Two of these, one from each end, keep the windings of a small motor off its steel stack; that makes 20,000 a year. Take z = 0 at the stack's end face, positive outward, in mm.

The stack is 15.4 ± 0.2 long. Its six slots have floors at radius 22.1 and mouths 2.6 wide, between teeth 6.2 wide with shoes to radius 15. A needle winds 80 turns of 0.475 wire on each tooth and wraps the ends on two barbed posts, 1 across, at radius 22.4 and 3 apart. The winding may reach 155 °C.

The rotor is 27.4 across and the housing's bore 50. At the end without posts, the stack stops on a shoulder in this bore, 48.4 across inside. At the end with the posts, a circuit ring lies at z 7.2, with soldered pins down to 6.4. Its three sensors, 4 wide, stand at radius 15.3, 15° clockwise of slot centres as seen from outside, and must see the magnet.

Use one design for both ends.

Glass-filled PPS stands 155 °C and flows into thin walls, so the part is injection-moulded. One mould serves both ends; the other end simply has no posts.

A 1 mm plate covers the stack's end. It is 47.6 across, which leaves 0.4 all round inside the housing's shoulder. From it, six liners with walls of about 1 mm reach 7.6 into the slots, just under half the stack. The two halves stop 0.2 apart at nominal length, so a short stack doesn't hold them off. Their walls lean by 0.5° to leave the mould.

Fences hold the coil ends. The outer one is 5.6 high, which leaves 0.8 to the soldered pins. The inner one is 6.2 high, with gaps of 3.8 at the slots for the needle and 4.6 for the sensors. The sensor gaps repeat at all six slots, so any of them can be used.

Bosses 4.2 high grip the posts in holes of 0.96. These stop on the plate, so 1 mm of plastic stays between post and steel.

The part in build123d (millimetres):

```python
"""Slot insulator. An end plate with half of each slot's liner below it, and above it fences for the coil ends and bosses for their posts."""

import math
from functools import cache
from build123d import *

SHEET_T = 0.35
SHEETS = 44
STACK = SHEETS * SHEET_T  # gauged to +-0.2 with its varnish, by a sheet more or less
SLOTS, TOOTH_W, SLOT_OPENING, SHOE_BACK, YOKE_R = 6, 6.2, 2.6, 15, 22.1
LINER_T, LINER_L, LINER_DRAFT, BOND = 1, STACK / 2 - 0.1, 0.5, 0.03
PLATE_T, PLATE_R, INSULATOR_BORE_R = 1, 23.8, 14.5
FENCE_H, FENCE_R, NEEDLE_GAP, SENSOR_GAP = 6.2, 22.8, 3.8, 4.6  # walls that keep the coil ends
OUTER_FENCE_H = 5.6  # clears the motor pins' soldered ends, also on a long stack
TOOTH_ANGLES = [360 / SLOTS * (k + 0.5) for k in range(SLOTS)]
TERMINAL_D = 1
TERMINAL_R = 22.4
TERMINAL_PITCH = 3
TERMINALS = [(TERMINAL_R, side * TERMINAL_PITCH / 2) for side in (-1, 1)]
TERMINAL_BOSS_W = 2.65
TERMINAL_BOSS_H = 4.2
WRAP_ROOM = 7
SKEW = 30  # degrees; the sensors stand half of it clockwise of the slots' centres, seen from outside
UP = (Align.CENTER, Align.CENTER, Align.MIN)


def lean(depth, degrees):
    return depth * math.tan(math.radians(degrees))


def rearward(z):
    """The plane at z that looks toward -z, into the stack."""
    return Plane(origin=(0, 0, z), x_dir=(1, 0, 0), z_dir=(0, 0, -1))


def rounded(corners):
    """A polygon through corners (x, y) or (x, y, radius)."""
    with BuildSketch() as shape:
        Polygon(*[corner[:2] for corner in corners], align=None)
        for x, y, *radius in corners:
            if any(radius):
                fillet(shape.vertices().sort_by_distance((x, y, 0))[0], radius[0])
    return shape.sketch


def turned(corners):
    """A body of revolution about z through corners (r, z) or (r, z, radius)."""
    with BuildPart() as body:
        revolve(Plane.XZ * rounded(corners), Axis.Z)
    return body.part


def slots(inset):
    """The six slots behind their openings, drawn in by inset."""
    with BuildSketch() as shape:
        Circle(YOKE_R - inset)
        RegularPolygon(SHOE_BACK + inset, SLOTS, major_radius=False, rotation=180 / SLOTS, mode=Mode.SUBTRACT)
        with PolarLocations(YOKE_R, SLOTS, start_angle=180 / SLOTS):
            Rectangle(YOKE_R, TOOTH_W + 2 * inset, mode=Mode.SUBTRACT)
        fillet(shape.vertices(), 0.5)
    return shape.sketch


def winding_room(inset):
    """The ring that the coil ends lie in, between the inner and the outer fence."""
    back, side = SHOE_BACK + inset, TOOTH_W / 2 + inset
    with BuildSketch() as inner:
        RegularPolygon(back, SLOTS, major_radius=False, rotation=180 / SLOTS)
        RegularPolygon((back - side / 2) / math.cos(math.pi / SLOTS), SLOTS, major_radius=False, mode=Mode.INTERSECT)
    with BuildSketch() as room:
        Circle(YOKE_R - inset)
        add(inner.sketch, mode=Mode.SUBTRACT)
    return room.sketch


@cache
def lined_slots():
    """The room for the wire inside the liners, from the insulator's plate down."""
    with BuildPart() as room:
        for face in slots(LINER_T).faces():
            extrude(rearward(PLATE_T) * face, amount=PLATE_T + LINER_L, taper=LINER_DRAFT)
    return room.part


def terminal_places(turn):
    """The two posts of the tooth at this angle."""
    return [polar(r, turn, across) for r, across in TERMINALS]


def wrap_room():
    """A notch in the outer fence, along +x, where the needle goes round the posts."""
    with BuildPart() as notch:
        with BuildSketch(Plane.XY.offset(TERMINAL_BOSS_H)):
            with Locations((TERMINAL_R, 0)):
                Rectangle(5, WRAP_ROOM)
        extrude(amount=FENCE_H - TERMINAL_BOSS_H, taper=-3)
    return notch.part


def liner_opening():
    """The way for the winding needle through liner and plate, along +x. It leans enough for the mould to shut on it."""
    with BuildPart() as way:
        with BuildSketch(Plane.XY.offset(-LINER_L)):
            with Locations((SHOE_BACK + LINER_T / 2, 0)):
                Rectangle(2.8, SLOT_OPENING)
        extrude(amount=LINER_L + PLATE_T, taper=-3)
    return way.part


def polar(radius, degrees, across=0):
    turn = math.radians(degrees)
    return radius * math.cos(turn) - across * math.sin(turn), radius * math.sin(turn) + across * math.cos(turn)


with BuildPart() as insulator:
    Cylinder(PLATE_R, PLATE_T, align=UP)
    for face in slots(BOND).faces():
        extrude(rearward(0) * face, amount=LINER_L, taper=LINER_DRAFT)
    add(lined_slots(), mode=Mode.SUBTRACT)
    spread, fence = lean(OUTER_FENCE_H, 1), YOKE_R - LINER_T + 0.1
    add(turned([(fence, PLATE_T), (FENCE_R, PLATE_T), (FENCE_R - spread, OUTER_FENCE_H), (fence + spread, OUTER_FENCE_H)]))
    with PolarLocations(0, SLOTS, start_angle=180 / SLOTS):
        add(wrap_room(), mode=Mode.SUBTRACT)
    with BuildSketch(Plane.XY.offset(PLATE_T)):
        with PolarLocations(TERMINAL_R, SLOTS, start_angle=180 / SLOTS):
            SlotCenterToCenter(TERMINAL_PITCH, TERMINAL_BOSS_W, rotation=90)
    extrude(amount=TERMINAL_BOSS_H - PLATE_T, taper=LINER_DRAFT)
    with Locations(*[(*at, PLATE_T) for turn in TOOTH_ANGLES for at in terminal_places(turn)]):
        Cylinder(TERMINAL_D / 2 - 0.02, TERMINAL_BOSS_H, align=UP, mode=Mode.SUBTRACT)
    with BuildSketch(Plane.XY.offset(PLATE_T)):
        Circle(YOKE_R - 2)
        add(winding_room(LINER_T - 0.1), mode=Mode.SUBTRACT)
        Circle(INSULATOR_BORE_R + 0.1, mode=Mode.SUBTRACT)
        with PolarLocations(SHOE_BACK, SLOTS):
            Rectangle(4, NEEDLE_GAP, mode=Mode.SUBTRACT)
        with PolarLocations(SHOE_BACK, SLOTS, start_angle=-SKEW / 2):
            Rectangle(4, SENSOR_GAP, mode=Mode.SUBTRACT)
    extrude(amount=FENCE_H - PLATE_T, taper=1)
    Cylinder(INSULATOR_BORE_R, PLATE_T, align=UP, mode=Mode.SUBTRACT)
    with PolarLocations(0, SLOTS):
        add(liner_opening(), mode=Mode.SUBTRACT)

result = insulator.part
```
